A robot's left bridge column is an aluminium plate 15 mm thick and 97.6 mm wide. It needs a cover over its outer face, where M8 bolt heads stand 8 mm proud. M4 threads lie in the middle of the plate's front and rear edges, at 215 and 396 mm above the bench. A bar for the pendant's holder stands out from the same face. It is 20 mm wide, reaches from 341 to 409 mm high, and is centred 17.5 mm forward of the column's middle. Another cover begins at 411 mm, and the base's underside is at 20 mm. Hands and tools touch this cover daily; 200 a year are made.

The cover wraps the plate from outside, so it is a channel of 1.2 mm steel, screwed through 4.5 mm holes into the column's edges. A depth of 25 mm leaves 25 - 1.2 - 15 = 8.8 mm over the column, which clears the bolt heads by 0.8 mm. The two outer corners are bevelled by 6 mm.

It runs from 20 to 410.7 mm high, just short of the cover above. The bar passes through a 21 mm notch with 0.5 mm on each side. I leave the notch open at the top, because a closed window would leave a strip only 1.2 mm high above the bar.

The sheet is laser cut, and its edges are broken by 0.25 mm in the flat, since people touch them. Bending and powder coating follow.

The model, in OpenSCAD:

```openscad
/* Left column cover, in the left column's own axes: x points outward from the column's inner face,
+y from the column's middle to the robot's front, and z up from the bench.
The names BACK and front below are those of the right column, whose axes lie half a turn about Z from these. */

$fn = 96;

BACK = [-90, 0, 0]; // turns +z to +y
CLEAR_4 = 4.5;
THIN = 1.2;
SEAM = 0.3;
EDGE_BREAK = 0.25; // covers too large to tumble have their cut edges broken before they are coated
FOOT_H = 20;
BRIDGE_Y = 690;
BRIDGE_HALF = 50;
COLUMN_T = 15;
COLUMN_COVER_W = 25;
CAP_W = 26;
CAP_Z = 411;
COLUMN_SCREW_ZS = [215, 396];
COLUMN_BEVEL = 6;
HOLDER_AT = [-337, 660, 381];
HOLDER_T = 2.5;
HOLDER_BAR = [24, 20, 68];
HOLDER_BAR_Z = 341;
HOLDER_BAR_Y = HOLDER_AT[1] + HOLDER_T + HOLDER_BAR[1] / 2 - BRIDGE_Y;

TOP = CAP_Z - SEAM;
eps = 0.01;

module slab(z0, z1) {
    translate([0, 0, z0]) linear_extrude(z1 - z0) children();
}

// Area within the bent sheet, at a depth below its outer face; it runs on past the open side at x = 0
module within(depth) {
    front = [
        [-5, -BRIDGE_HALF],
        [COLUMN_COVER_W - COLUMN_BEVEL, -BRIDGE_HALF],
        [COLUMN_COVER_W, COLUMN_BEVEL - BRIDGE_HALF]
    ];
    offset(r = 2 * THIN - depth)
        offset(delta = -2 * THIN)
            polygon([each front, for (k = [2:-1:0]) [front[k].x, -front[k].y]]);
}

module within_from(depth, x) {
    intersection() {
        within(depth);
        translate([x, -BRIDGE_HALF - 1]) square([COLUMN_COVER_W + 1, 2 * BRIDGE_HALF + 2]);
    }
}

// Outer faces, with their cut edges broken
module envelope() {
    hull() {
        slab(FOOT_H + EDGE_BREAK, TOP - EDGE_BREAK) within_from(0, EDGE_BREAK);
        slab(FOOT_H, TOP) within_from(EDGE_BREAK, 0);
    }
}

// Inner faces, with their cut edges broken
module cavity() {
    y = BRIDGE_HALF - THIN;
    slab(FOOT_H - 1, TOP + 1) {
        within(THIN);
        polygon([
            [-1, -y - EDGE_BREAK - 1], [EDGE_BREAK + 1, -y + 1],
            [EDGE_BREAK + 1, y - 1], [-1, y + EDGE_BREAK + 1]
        ]);
    }
    hull() {
        slab(FOOT_H - eps, FOOT_H) within(THIN - EDGE_BREAK);
        slab(FOOT_H + EDGE_BREAK, FOOT_H + EDGE_BREAK + eps) within(THIN);
    }
    hull() {
        slab(TOP - EDGE_BREAK - eps, TOP - EDGE_BREAK) within(THIN);
        slab(TOP, TOP + eps) within(THIN - EDGE_BREAK);
    }
}

// Slot for the holder's bar; the break on short edges is not drawn
module bar_slot() {
    half = HOLDER_BAR[1] / 2 + 0.5;
    inner = COLUMN_COVER_W - THIN;
    side = [
        [COLUMN_T, half + EDGE_BREAK],
        [inner, half + EDGE_BREAK],
        [inner + EDGE_BREAK, half],
        [COLUMN_COVER_W - EDGE_BREAK, half],
        [COLUMN_COVER_W, half + EDGE_BREAK],
        [CAP_W, half + EDGE_BREAK]
    ];
    translate([0, -HOLDER_BAR_Y, 0])
        slab(HOLDER_BAR_Z - 0.5, CAP_Z)
            polygon([each side, for (k = [len(side) - 1:-1:0]) [side[k].x, -side[k].y]]);
}

difference() {
    envelope();
    cavity();
    // Round holes stay square, as the screw heads cover them
    for (z = COLUMN_SCREW_ZS)
        translate([COLUMN_T / 2, -BRIDGE_HALF - 1, z])
            rotate(BACK) cylinder(d = CLEAR_4, h = 2 * BRIDGE_HALF + 2);
    bar_slot();
}
```
